Service people lift the two sheet-metal front covers off an outdoor cabinet by hand. Each cover needs two handles, one above the other.

- Seat: the cover's flat front. Four 5 mm holes lie 63.5 mm to each side of the handle's middle and 12.7 mm above and below it.
- The rivets in those holes have heads 9.5 mm across.
- The hand grips from the front, with the fingers between handle and cover.
- Load: 200 N on one handle, straight up along the cover.
- Nothing may stand more than 80 mm in front of the cover.
- The handles stay outside in rain, at up to 40 °C.
- 4,800 a year.

At 4,800 a year a press tool pays, and it makes the handle in one piece. A flat blank of 2 mm DC01 is pressed into a bow, trimmed and pierced. The mild steel takes that shape cold, and zinc protects it from the rain.

The bow's crown stands 28 mm off the cover. In the middle it is a channel 15 mm wide and about 6 deep. The curved section stiffens the sheet and gives the hand a rounded back, with about 22 mm free behind the rims for the fingers. The rims are rounded too.

Lifting also tips the handle, because the hand pulls in front of the cover. With rivet rows 25.4 mm apart on two feet, that is 200 × 28 / 25.4 / 2 = 110 N of pull on a rivet. The feet are 38 mm wide, so each row has metal beyond it.

A notch at each side of the bow's root separates it from the flat foot, so no blend has to be formed there.

CAD program (build123d, mm):

```python
"""Lift handle."""

import math
from functools import cache
from build123d import *

RIVET_HOLE = 5
HANDLE_L, HANDLE_W, HANDLE_T, HANDLE_FOOT = 146, 38, 2, 22.5
HANDLE_HOLES = [(i * 63.5, j * 12.7) for i in (-1, 1) for j in (-1, 1)]
BOW = [  # along, height of the crown, its slope, half width, depth of the channel
    (0, 28, 0, 7.5, 5.5), (15, 27.3, 6, 7, 5.3), (29, 25, 14, 5.8, 4.8), (40, 21, 29, 4.5, 4),
    (47, 15, 54, 4.3, 3.7), (50.5, 8.5, 62, 5.5, 2.4), (54, 3.8, 38, 7.5, 1), (59, HANDLE_T, 0, 8.5, 0)]


def outline(points, r=0):
    """A polygon; a third number at a corner is its own radius."""
    with BuildSketch() as sketch:
        with BuildLine():
            Polyline(*[p[:2] for p in points], close=True)
        make_face()
        for p in points:
            if radius := p[2] if len(p) > 2 else r:
                fillet(sketch.vertices().sort_by_distance((*p[:2], 0))[0], radius)
    return sketch.sketch


def circles(d, points=((0, 0),)):
    with BuildSketch() as sketch:
        with Locations(*points):
            Circle(d / 2)
    return sketch.sketch


def along(axis, sketch, limits, mode=Mode.ADD):
    """Extrudes a sketch between two limits. Along X it lies in (Y, Z), along Y in (X, Z), along Z in (X, Y)."""
    low, high = sorted(limits)
    plane = {"X": Plane.YZ.offset(low), "Y": Plane.XZ.offset(-high), "Z": Plane.XY.offset(low)}[axis]
    extrude(plane * sketch, high - low, dir=plane.z_dir, mode=mode)


def cut(axis, sketch, limits):
    along(axis, sketch, limits, Mode.SUBTRACT)


def bow_section(x, z, slope, half, deep):
    """The pressed channel of a lift handle, square to its crown line."""
    edge = 2 * math.atan(deep / half)
    inner = half - HANDLE_T * math.sin(edge), -deep - HANDLE_T * math.cos(edge)
    plane = Plane((x, 0, z), (0, 1, 0), Vector(1, 0, 0).rotate(Axis.Y, slope))
    with BuildSketch(plane) as section:
        with BuildLine():
            for (w, low), crown in (((half, -deep), 0), (inner, -HANDLE_T)):
                pull = w * (1 - 2 * math.cos(edge) / (3 * math.cos(edge / 2) ** 2)), low + (crown - low) * 4 / 3
                Bezier((-w, low), (-pull[0], pull[1]), pull, (w, low))
            for s in (-1, 1):
                Bezier((s * half, -deep), (s * half, inner[1] + 0.02), (s * inner[0], inner[1]), weights=[1, 2, 1])  # deburred rim
        make_face()
    return section.sketch


@cache
def make_lift_handle():
    """Pressed bow. A notch each side frees its root from the foot, in place of a blend"""
    end, w, neck = HANDLE_L / 2, HANDLE_W / 2, BOW[-1]
    foot = [(end, w, 2), (end - HANDLE_FOOT, w, 2), (end - HANDLE_FOOT, w - 6, 3), (neck[0], neck[3] + 2, 1.5), (neck[0], neck[3], 0)]
    foot += [(x, -y, r) for x, y, r in foot[::-1]]
    with BuildPart() as handle:
        loft([bow_section(-x, z, -slope, *rest) for x, z, slope, *rest in BOW[:0:-1]] + [bow_section(*row) for row in BOW])
        for s in (-1, 1):
            along("Z", outline([(s * x, y, r) for x, y, r in foot]), (0, HANDLE_T))
        cut("Z", circles(RIVET_HOLE, HANDLE_HOLES), (0, HANDLE_T))
    return handle.part


result = make_lift_handle()
```
